- Connects a robot's driven axle to a bought wheel.
- Datum: the axle's shoulder, 40 mm in diameter; distances run outward from it.
- Axle seat: 30 mm in diameter, ending at 32 mm, with an 8 × 7 key 25 mm long centred at 16 mm. An M10 screw in the axle's end pulls a 40 mm cap inward.
- Wheel: 4 mm steel disc with its inner face at 14 mm, 60 mm centre bore, four M12 bolts on a 100 mm circle.
- Room: 160 mm in diameter inside the rim. A fixed bearing housing ends 2 mm behind the shoulder.
- Loads: 75 N m peak torque and 1.55 kN on the wheel, in mud and water.
- The wheel comes off with ordinary spanners.
- 72 a year.

Torque arrives through one key and leaves through four bolts, so the hub is a flange on a keyed sleeve. Everything is concentric, and I turn it from C45 bar in place of welding a flange on.

The flange is 124 mm across and 14 mm thick. That puts the wheel's face where it is asked, gives each M12 bolt its full 12 mm of thread, and leaves 6 mm of steel outside the holes.

A 59.9 mm spigot, 8 mm long, centres the wheel, so the bolts only clamp. Beyond it the sleeve drops to 48 mm and ends at 33 mm. That is 1 mm past the axle's end, so the cap presses on the hub and holds it against the shoulder.

At the peak the key carries 75 N m / 15 mm = 5 kN. On 17 × 3 mm of straight flank that is 98 MPa, which C45 takes untreated. The keyway runs right through, so it can be broached.

CAD program (build123d, mm):

```python
"""Wheel hub. z runs outward along the axle, whose shoulder is at z = 76."""

from build123d import *

CUT = Mode.SUBTRACT


def ring(centre, circle, count, start=0):
    """Places evenly spaced on a bolt circle."""
    return [centre * Rot(0, 0, start + k * 360 / count) * Pos(circle / 2, 0) for k in range(count)]


def lifted(places, by):
    return [p * Pos(0, 0, by) for p in places]


KEYS = {20: (6, 6, 3.5, 2.8), 25: (8, 7, 4, 3.3), 30: (8, 7, 4, 3.3)}  # DIN 6885 by shaft: width, height, depth in shaft, depth in hub
LEAD_IN = 0.5
HUB_SEAT = 76
DISC_SEAT = 90
CAP_SEAT = 109
AXLE_D = 30
HUB_D = 124
HUB_SPIGOT = 60
CAP_D = 40
WHEEL_BOLTS = ring(Pos(0, 0, DISC_SEAT), 100, 4, 45)


def outline(plane, points):
    """A closed sketch through (u, v) points; a third number rounds that corner."""
    with BuildSketch(plane) as sketch:
        corners = [p[:2] for p in points]
        clockwise = sum(a[0] * b[1] - a[1] * b[0] for a, b in zip(corners, corners[1:] + corners[:1])) < 0
        Polygon(*(corners[::-1] if clockwise else corners), align=None)
        for u, v, radius in (p for p in points if len(p) > 2):
            fillet(sketch.vertices().sort_by_distance((u, v, 0))[0], radius)
    return sketch.sketch


def block(x0, x1, y0, y1, z0, z1, mode=Mode.ADD):
    with Locations(((x0 + x1) / 2, (y0 + y1) / 2, (z0 + z1) / 2)):
        Box(abs(x1 - x0), abs(y1 - y0), abs(z1 - z0), mode=mode)


def drill(places, diameter, depth):
    """Holes into the faces at these places; at a screw's own diameter they are threads."""
    with Locations(*lifted(places, -depth / 2)):
        Cylinder(diameter / 2, depth, mode=CUT)


def turned(points, lead=LEAD_IN):
    """Revolves an anticlockwise half section of (diameter, z) about z, with a lead-in on each square outer edge."""
    section = []
    for k, (d, z) in enumerate(points):
        here, (d0, z0), (d1, z1) = complex(d / 2, z), points[k - 1], points[(k + 1) % len(points)]
        before, after = here - complex(d0 / 2, z0), complex(d1 / 2, z1) - here
        a, b = before / abs(before), after / abs(after)
        square = lead and d and (b / a).imag > 0.99 and min(abs(before), abs(after)) > 2.5 * lead
        section += [here - a * lead, here + b * lead] if square else [here]
    revolve(outline(Plane.XZ, [(p.real, p.imag) for p in section]), Axis.Z)


def stepped(start, *steps, bore=0, lead=LEAD_IN):
    """A shaft or sleeve from z = start, each step given as (diameter, z of its end)."""
    points, z = [(bore, start)], start
    for diameter, end in steps:
        points += [(diameter, z), (diameter, end)]
        z = end
    turned([*points, (bore, z)], lead)


def keyway(shaft, z0, z1, angles=(0,)):
    width, _, _, depth = KEYS[shaft]
    with Locations(*[Rot(0, 0, angle) for angle in angles]):
        block(0, shaft / 2 + depth, -width / 2, width / 2, z0, z1, CUT)


with BuildPart() as hub:
    stepped(HUB_SEAT, (HUB_D, DISC_SEAT), (HUB_SPIGOT - 0.1, DISC_SEAT + 8), (CAP_D + 8, CAP_SEAT), bore=AXLE_D)
    keyway(AXLE_D, HUB_SEAT, CAP_SEAT)
    drill(WHEEL_BOLTS, 12, DISC_SEAT - HUB_SEAT)  # wheel standard 4 x 100, centre bore 60

result = hub.part
```
